Two of these stand inside a drinks machine's body and brace deck, floor, front panel and rear cover against each other; 200 a year. Full tanks put at most 100 N on each.

Take x = 0 on the fastener line, y from the panel's front face, z from the counter. Fastenings are all M4:
- panel, rear face y = 1.5: studs at z 140 and 265
- floor, z = 4.5: screws from below at y 98 and 114
- deck, underside z = 356: screw from above at y 112
- rear cover, inner face y = 129: screws from behind at z 110 and 240

A carriage arm sweeps forward of y = 84 below z = 110. A lamp tray fills y 18 to 76 above z = 329. A floor flange stands at y 127.5 up to z = 51. Keep within x −16 to 12.

Cables in Ø20 grommets cross at (y, z) = (60, 307), (45, 205) and (100, 150). One lead climbs at y = 114 and must be tied at z 60 and 120. Dry indoor air.

A flat web with a flange at each neighbour does the bracing, so this is 1.5 mm galvanised sheet, laser-cut and bent. It is hidden and dry, so it needs no paint.

The web's shape follows what moves round it. Its column stands at y = 90 to 122, 6 mm behind the arm's sweep. Only between z = 115 and 325 does it reach forward to the panel, over the arm and under the lamp tray. At the rear it starts at z = 55, above the floor flange.

All four flanges turn the same way and are 22 mm wide, which puts the fasteners 13 mm from the web's back, with room for nuts and tools. The rear flange stands straight behind the panel's nuts, so these are tightened from the open side, with a 7 mm spanner or a short ratchet. The panel's studs pass through Ø5.5 holes; the other flanges carry clinch nuts.

At the lower tie holes plain compression is 100 N on (36 − 6.8) × 1.5 mm, under 3 MPa. Bending counts for more: the fasteners lie 12.25 mm off the web's middle, and if they take the whole load it is 100 × 12.25 = 1225 N mm on 29.2 × 1.5² / 6 = 10.95 mm³, or 112 MPa. Such sheet yields at about 200 MPa, so it holds. Two pairs of Ø3.4 holes take the cable ties.

The model, in CadQuery:

```python
"""Rib. Stands behind the carriage arm's sweep, and reaches over it to the front panel"""

import math

import cadquery as cq

RIGHT = (1, 0, 0)
REAR = (0, 1, 0)
FORE = (0, -1, 0)
UP = (0, 0, 1)
DOWN = (0, 0, -1)
SIDES = (-1, 1)
CLEAR = {3: 3.4, 4: 4.5, 5: 5.5}  # clearance holes
WIDE = {3: 4, 4: 5.5, 5: 6}  # clearance holes that lie across bends
CLINCH = {3: (4.2, 6.3, 1.5), 4: (5.4, 7.9, 2), 5: (6.4, 8.7, 2)}  # hole, body, height
BACK = 132
DECK = 358
SHEET = 1.5
DECK_T = 2
COVER_T = 1
FOOT_H = 3
FLOOR, CEILING, COVER_Y = FOOT_H + SHEET, DECK - DECK_T, BACK - DECK_T
REAR_FACE = COVER_Y - COVER_T
FLANGE = 22
RIB_WEB = -13
RIB_TAB_Y, RIB_FRONT_Z, RIB_REAR_Z = (90, 122), (115, 325), (55, 330)
RIB_STUD_ZS, RIB_NUT_ZS, RIB_FOOT_YS, RIB_TOP_Y = (140, 265), (110, 240), (98, 114), 112
LOOM, LIGHT_WAY, DRIVE_WAY = (60, 307), (45, 205), (100, 150)  # grommets in the ribs, y and z
GROMMET_HOLE = 20
LOOP, LOOP_Y = (10, 5), 48.5  # inside of a closed cable tie; only its width matters here, and LOOP_Y has no effect on the rib
LOOP_HOLES = [(s * (LOOP[0] + 1) / 2, LOOP_Y) for s in SIDES]
RIB_LOOPS = [(114, z) for z in (60, 120)]  # two ties on each rib hold a lead behind the carriage arm


def middle(span):
    return (span[0] + span[1]) / 2


def length(span):
    return abs(span[1] - span[0])


def holes(plane, origin, points, d, depth):
    return cq.Workplane(plane, origin=origin).pushPoints(points).circle(d / 2).extrude(depth)


def flange(corner, out, way, width, height, t):
    """A square bend of inside radius t. The sheet runs out to corner, the middle of the sharp outer edge, and turns that way."""
    c = math.sqrt(0.5)
    return (
        cq.Workplane(cq.Plane(corner, out, cq.Vector(out).cross(cq.Vector(way))))
        .moveTo(-2 * t, 0)
        .threePointArc((-2 * t + 2 * t * c, 2 * t - 2 * t * c), (0, 2 * t))
        .lineTo(0, height)
        .lineTo(-t, height)
        .lineTo(-t, 2 * t)
        .threePointArc((-2 * t + t * c, 2 * t - t * c), (-2 * t, t))
        .close()
        .extrude(width / 2, both=True)
    )


bend = 2 * SHEET
(y0, y1), (f0, f1), (r0, r1) = RIB_TAB_Y, RIB_FRONT_Z, RIB_REAR_Z
web = (
    cq.Workplane("YZ", origin=(RIB_WEB, 0, 0))
    .polyline([(y0, FLOOR + bend), (y1, FLOOR + bend), (y1, r0), (REAR_FACE - bend, r0), (REAR_FACE - bend, r1), (y1, r1),
               (y1, CEILING - bend), (y0, CEILING - bend), (y0, f1), (SHEET + bend, f1), (SHEET + bend, f0), (y0, f0)])
    .close()
    .extrude(SHEET)
    .edges("|X")
    .filter(lambda e: abs(e.Center().y - y0) < 1 and f0 - 1 < e.Center().z < f1 + 1)
    .fillet(6)
    .cut(holes("YZ", (RIB_WEB, 0, 0), [LOOM, LIGHT_WAY, DRIVE_WAY], GROMMET_HOLE, SHEET))
    .cut(holes("YZ", (RIB_WEB, 0, 0), [(y + x, z) for y, z in RIB_LOOPS for x, _ in LOOP_HOLES], CLEAR[3], SHEET))
)
rib = (
    web
    .union(flange((RIB_WEB, middle(RIB_TAB_Y), FLOOR), DOWN, RIGHT, length(RIB_TAB_Y), FLANGE, SHEET))
    .union(flange((RIB_WEB, middle(RIB_TAB_Y), CEILING), UP, RIGHT, length(RIB_TAB_Y), FLANGE, SHEET))
    .union(flange((RIB_WEB, SHEET, middle(RIB_FRONT_Z)), FORE, RIGHT, length(RIB_FRONT_Z), FLANGE, SHEET))
    .union(flange((RIB_WEB, REAR_FACE, middle(RIB_REAR_Z)), REAR, RIGHT, length(RIB_REAR_Z), FLANGE, SHEET))
    .cut(holes("XY", (0, 0, FLOOR), [(0, y) for y in RIB_FOOT_YS], CLINCH[4][0], SHEET))
    .cut(holes("XY", (0, 0, CEILING), [(0, RIB_TOP_Y)], CLINCH[4][0], -SHEET))
    .cut(holes("XZ", (0, SHEET, 0), [(0, z) for z in RIB_STUD_ZS], WIDE[4], -SHEET))
    .cut(holes("XZ", (0, REAR_FACE, 0), [(0, z) for z in RIB_NUT_ZS], CLINCH[4][0], SHEET))
)

result = rib
```
